Design the plate that carries a panning camera head under two struts. The head weighs 13 kg and turns with up to 13 N·m. Origin: pan axis, plate top; y points to the struts.

- Strut feet, 40 wide, reach in to y = ±110, undersides at −2; M6 screws at ±120 and ±138.
- Bearing housing on top: Ø104 outside, Ø84 pilot 10 deep, six M4 on a 93 circle.
- Gear wheel underneath, its top at −11.
- Servo seat, 45 × 56, passing through at x = 76.5 and moving a few tenths; M5 pivot screws at (65, ±36).
- Safety catches below: M6 at (0, ±76).
- Circuit board: M3 at x = −63 and −123, y = ±50.
- Converter: M4 from below at (104, 57) and (64, 75).
- Rain drum round it, 295.6 inside; M4 screws at 30°, 150°, 210° and 330°, height −5.

Twelve a year.

Everything on this plate must keep its place relative to the pan axis, so one milled piece of 6061 holds it all. It is a disc of Ø294.9, which leaves 0.35 mm all round inside the drum. The thickness is 10 mm: the wheel then runs 1 mm below it, and the rim has room for the drum's M4 threads.

Recesses 2 mm deep take the strut feet and stop them turning. The servo window is 47 × 58, 1 mm clear of the seat on every side.

Six pockets from below leave a 2.5 mm skin. Between them a full-depth rib 52 mm wide runs from the housing to each foot. Half the head's weight, 64 N, is taken by screws on average 77 mm outside the housing's edge: 64 × 77 / 867 = 6 MPa. The converter's screw heads are sunk into the underside.

The model, in FreeCAD:

```python
"""Pan chassis. Here z = 0 is the plate's underside; its top, the brief's datum, is at z = 10."""

import FreeCAD as App
import Part
from FreeCAD import Vector
from math import cos, radians, sin, tan

PITCH = {2.5: 0.45, 3: 0.5, 4: 0.7, 5: 0.8, 6: 1, 8: 1.25, 10: 1.5, 12: 1.5, 16: 1}
CLEAR = {2.5: 2.9, 3: 3.4, 4: 4.5, 5: 5.5, 6: 6.6}
SINK = {4: (7.5, 4.5), 5: (9.5, 5.2), 6: (11, 6.5)}  # counterbore and its depth
LEAD = 0.5
MODULE = 1
PINION_TEETH = 20
PAN_TEETH = 130
PINION_R = MODULE * PINION_TEETH / 2
PAN_CENTRES = MODULE * (PINION_TEETH + PAN_TEETH) / 2
STRUT_PITCH = 410
STRUT_W = 40
KNEE_REACH = 95
KNEE_BOLTS = (67, 85)
PLATE_T, PLATE_WEB, KNEE_SEAT, DRUM_PLAY = 10, 2.5, 2, 0.7
PLATE_BOLTS = [(0, side * (STRUT_PITCH / 2 - y)) for side in (-1, 1) for y in KNEE_BOLTS]
SHELL_T = 1.2
PAN_DRUM_SCREWS = (30, 150, 210, 330)
CONTROL_BOARD = (70, 110)
BOARD_INSET = 5
PAN_DRUM_D = 298
CHASSIS_POCKETS = [[(26, -48), (26, -139), (78, -118), (108, -80), (110, -48)], [(26, 84), (105, 84), (78, 118), (26, 139)],
                   [(107, -40), (136, -40), (134, 46), (107, 46)], [(-135, -42), (-57, -42), (-57, 42), (-135, 42)],
                   *[[(-26, s * 58), (-26, s * 139), (-78, s * 118), (-108, s * 80), (-108, s * 58)] for s in (-1, 1)]]
HOUSING_PILOT = 84
HOUSING_PCD = 93
PAN_SEAT = (56, 45)
PAN_SEAT_OFF = 1.5
PAN_SEAT_GAP = 1
PAN_PIVOT_X = 36
CATCHES = [(0, -76), (0, 76)]
CONTROL_X = -93
CONVERTER_AT = (84, 66)
CONVERTER_TURN = -25
CONVERTER_SCREW = 22
Z = Vector(0, 0, 1)
CENTRE = [(0, 0)]


def polar(radius, angle):
    return radius * cos(radians(angle)), radius * sin(radians(angle))


def circle_of(diameter, count, start=0):
    return [polar(diameter / 2, start + 360 * k / count) for k in range(count)]


def corners(x, y):
    return [(-x, -y), (x, -y), (x, y), (-x, y)]


def level(points, z, way=Z):
    """Places on a face at height z that looks along way."""
    return [(Vector(x, y, z), way) for x, y in points]


def radial(diameter, z, angles):
    return [(Vector(*polar(diameter / 2, a), z), Vector(*polar(1, a), 0)) for a in angles]


def outline(points, radius, z=0):
    """A polygon with rounded corners."""
    points = [Vector(x, y, z) for x, y in points]
    arcs = []
    for k, corner in enumerate(points):
        back = (points[k - 1] - corner).normalize()
        ahead = (points[(k + 1) % len(points)] - corner).normalize()
        half = back.getAngle(ahead) / 2
        inward = (back + ahead).normalize()
        start = corner + back * (radius / tan(half))
        middle = corner + inward * (radius / sin(half) - radius)
        end = corner + ahead * (radius / tan(half))
        arcs.append((start, middle, end))
    edges = []
    for k, (start, middle, end) in enumerate(arcs):
        edges.append(Part.Arc(start, middle, end).toShape())
        edges.append(Part.LineSegment(end, arcs[(k + 1) % len(arcs)][0]).toShape())
    return Part.Face(Part.Wire(edges))


def pad(x, y, width, height, radius, z=0):
    return outline([(x + dx, y + dy) for dx, dy in corners(width / 2, height / 2)], radius, z)


def pockets(shape, outlines, radius, z):
    """Lightens a deck."""
    for points in outlines:
        shape = shape.cut(outline(points, radius, z).extrude(Z * (PLATE_T - PLATE_WEB)))
    return shape


def drill(shape, places, diameter, depth):
    for point, way in places:
        shape = shape.cut(Part.makeCylinder(diameter / 2, depth, point, way * -1))
    return shape


def tap(shape, places, size, depth):
    """A blind thread over its core hole."""
    shape = drill(shape, places, size, depth)
    return drill(shape, places, round(size - PITCH[size], 1), depth + 3 * PITCH[size])


def counterbore(shape, places, size, depth):
    shape = drill(shape, places, CLEAR[size], depth)
    return drill(shape, places, *SINK[size])


def seat(shape, places, diameter, depth):
    """A fitted bore with its lead-in."""
    shape = drill(shape, places, diameter, depth)
    for point, way in places:
        shape = shape.cut(Part.makeCone(diameter / 2, diameter / 2 + LEAD, LEAD, point - way * LEAD, way))
    return shape


def board_holes(size):
    return corners(size[0] / 2 - BOARD_INSET, size[1] / 2 - BOARD_INSET)


def deck_diameter(drum):
    return drum - 2 * SHELL_T - DRUM_PLAY


def deck(drum, seat_z, bearings):
    """A round plate inside a drum, with a recess for each strut foot and threads in its rim."""
    shape = Part.makeCylinder(deck_diameter(drum) / 2, PLATE_T)
    for s in (-1, 1):
        foot = pad(0, s * STRUT_PITCH / 2, STRUT_W + 0.2, 2 * (KNEE_REACH + 7), 7, seat_z)
        shape = shape.cut(foot.extrude(Z * KNEE_SEAT))
    shape = drill(shape, level(PLATE_BOLTS, PLATE_T), CLEAR[6], PLATE_T)
    return tap(shape, radial(deck_diameter(drum), PLATE_T / 2, bearings), 4, 11)


# The servo seat's two pivot screws. They lie on the mesh's tangent, so the driving force doesn't turn the seat.
PAN_PIVOTS = [(PAN_CENTRES - PINION_R, side * PAN_PIVOT_X) for side in (-1, 1)]
CONVERTER_SCREWS = [(CONVERTER_AT[0] + x, CONVERTER_AT[1] + y) for x, y in circle_of(2 * CONVERTER_SCREW, 2, CONVERTER_TURN)]


def make_pan_chassis():
    chassis = deck(PAN_DRUM_D, PLATE_T - KNEE_SEAT, PAN_DRUM_SCREWS)
    chassis = pockets(chassis, CHASSIS_POCKETS, 9, 0)
    chassis = seat(chassis, level(CENTRE, PLATE_T), HOUSING_PILOT, PLATE_T)
    window = pad(PAN_CENTRES + PAN_SEAT_OFF, 0, *(size + 2 * PAN_SEAT_GAP for size in reversed(PAN_SEAT)), 7)
    chassis = chassis.cut(window.extrude(Z * PLATE_T))
    chassis = drill(chassis, level(PAN_PIVOTS, PLATE_T), 5, PLATE_T)
    chassis = drill(chassis, level(CATCHES, PLATE_T), CLEAR[6], PLATE_T)
    chassis = counterbore(chassis, level(CONVERTER_SCREWS, 0, Z * -1), 4, PLATE_T)
    chassis = drill(chassis, level(circle_of(HOUSING_PCD, 6), PLATE_T), 4, PLATE_T)
    chassis = drill(chassis, level([(CONTROL_X + x, y) for x, y in board_holes(CONTROL_BOARD)], PLATE_T), 3, PLATE_T)
    return chassis.removeSplitter()


result = make_pan_chassis()
Part.show(result)
```
